Please design the lower coupling of a suspension insulator, 300,000 a year. One end is a ball to IEC 60120 size 16: 31.8 to 33.3 mm across, 12.1 to 13.4 high, bearing radius 23, on a shank of 15.8 to 17 mm measured over any coating. The other end is cemented into a blind porcelain hole.

Measured from the ball's end, the cement begins at 52 mm and the hole's roof is at 107.7 mm. The hole is 40 mm across with a 7 mm corner radius. Leave 3 mm under the roof for a soft cushion, and several millimetres of cement all round. The cement does not bond to the metal, so shape alone must hold.

The pull is 120 kN at failure and 60 kN in a routine test without set. Rain and salt reach the exposed length. A zinc sleeve 26.5 mm across will be cast round the pin from 36 to 64 mm, to corrode in its place where it leaves the cement. The metal shop does no machining on this part.

The gauge caps the shank, so strength has to come from the steel. At 16.6 mm nominal and 16.0 mm at the low limit, 120 kN gives 597 MPa. That calls for 42CrMo4, quenched and tempered. The upper limit of 16.8 mm leaves room for 85 micrometres of zinc a side within 17 mm.

Drop forging gives ball, shank and anchor in one piece without machining. The pin lies in the parting, and its buried end is crowned at 50 mm radius for draft.

The ball is 32.3 mm across and 12.8 mm high, with 3 mm radii at edge and neck. Above the exposed shank the stem grows to 20 mm, then flares to 30 mm over 19 mm of height. This cone wedges in the cement and still leaves 5 mm round its rim. Blends of 10 mm radius help the steel fill the die and avoid notches. The end stops at 104.7 mm, leaving the 3 mm for the cushion.

The model, in FreeCAD:

```python
"""Ball pin."""

import math

import FreeCAD as App
import Part
from FreeCAD import Vector

SPACING = 146
HEAD_WALL = 18
SHANK_D, BALL_H = 16.6, 12.8
BALL_SEAT_R, BALL_END_R, BALL_EDGE_R = 23, 50, 3
STEM_D, STEM_Z, STEM_TAPER, BLEND_R = 20, 56, 7, 10
FLARE_D, FLARE_H, FLARE_RIM, FLARE_R = 30, 26, 7, 2
CEMENT_T = 3
CUSHION_T = 3
FLOOR_T = 7.5
ROOM_H = 22.6
FLOOR_Z = SPACING + BALL_H - ROOM_H
BORE_TOP = FLOOR_Z - FLOOR_T
HEAD_TOP = BORE_TOP - CEMENT_T
HOLE_TOP = HEAD_TOP - HEAD_WALL
PIN_TOP = HOLE_TOP - CUSHION_T


def arc(centre, start, end):
    """The shorter arc about the centre from start to end."""
    middle = (start + end) * 0.5 - centre
    middle.normalize()
    return Part.Arc(start, centre + middle * (start - centre).Length, end).toShape()


def outline(corners, radius):
    """Edges along the corners, with the inner corners rounded."""
    edges = []
    start = corners[0]
    for before, corner, after in zip(corners, corners[1:], corners[2:]):
        u = (before - corner).normalize()
        v = (after - corner).normalize()
        half = u.getAngle(v) / 2
        setback = radius / math.tan(half)
        centre = corner + (u + v).normalize() * (radius / math.sin(half))
        edges.append(Part.makeLine(start, corner + u * setback))
        start = corner + v * setback
        edges.append(arc(centre, corner + u * setback, start))
    edges.append(Part.makeLine(start, corners[-1]))
    return edges


def make_ball_pin():
    bottom = Vector(0, 0, 0)
    end_centre = Vector(0, 0, BALL_END_R)
    seat_centre = Vector(0, 0, BALL_H - BALL_SEAT_R)

    # Rounded edge of the ball, inside both of its spheres
    end_r, seat_r = BALL_END_R - BALL_EDGE_R, BALL_SEAT_R - BALL_EDGE_R
    distance = end_centre.z - seat_centre.z
    rise = (distance**2 + seat_r**2 - end_r**2) / (2 * distance)
    edge_centre = Vector(math.sqrt(seat_r**2 - rise**2), 0, seat_centre.z + rise)
    edge_start = end_centre + (edge_centre - end_centre) * (BALL_END_R / end_r)
    edge_end = seat_centre + (edge_centre - seat_centre) * (BALL_SEAT_R / seat_r)

    # Fillet between the ball and the shank
    neck_r = BALL_SEAT_R + BALL_EDGE_R
    neck_x = SHANK_D / 2 + BALL_EDGE_R
    neck_centre = Vector(neck_x, 0, seat_centre.z + math.sqrt(neck_r**2 - neck_x**2))
    neck_start = seat_centre + (neck_centre - seat_centre) * (BALL_SEAT_R / neck_r)
    neck_end = Vector(SHANK_D / 2, 0, neck_centre.z)

    # The buried end is crowned for draft, and meets the cushion without squeezing it.
    top = Vector(0, 0, PIN_TOP)
    crown_centre = Vector(0, 0, PIN_TOP - BALL_END_R)
    rim_r = BALL_END_R - FLARE_R
    rim_x = FLARE_D / 2 - FLARE_R
    rim_centre = Vector(rim_x, 0, crown_centre.z + math.sqrt(rim_r**2 - rim_x**2))
    rim_start = Vector(FLARE_D / 2, 0, rim_centre.z)
    rim_end = crown_centre + (rim_centre - crown_centre) * (BALL_END_R / rim_r)

    edges = [
        arc(end_centre, bottom, edge_start),
        arc(edge_centre, edge_start, edge_end),
        arc(seat_centre, edge_end, neck_start),
        arc(neck_centre, neck_start, neck_end),
    ]
    # The flare wedges in the cement.
    edges += outline([
        neck_end,
        Vector(SHANK_D / 2, 0, STEM_Z),
        Vector(STEM_D / 2, 0, STEM_Z + STEM_TAPER),
        Vector(STEM_D / 2, 0, PIN_TOP - FLARE_H),
        Vector(FLARE_D / 2, 0, PIN_TOP - FLARE_RIM),
        rim_start,
    ], BLEND_R)
    edges += [
        arc(rim_centre, rim_start, rim_end),
        arc(crown_centre, rim_end, top),
        Part.makeLine(top, bottom),
    ]
    section = Part.Face(Part.Wire(edges))
    return section.revolve(Vector(0, 0, 0), Vector(0, 0, 1), 360)


result = make_ball_pin()
Part.show(result)
```
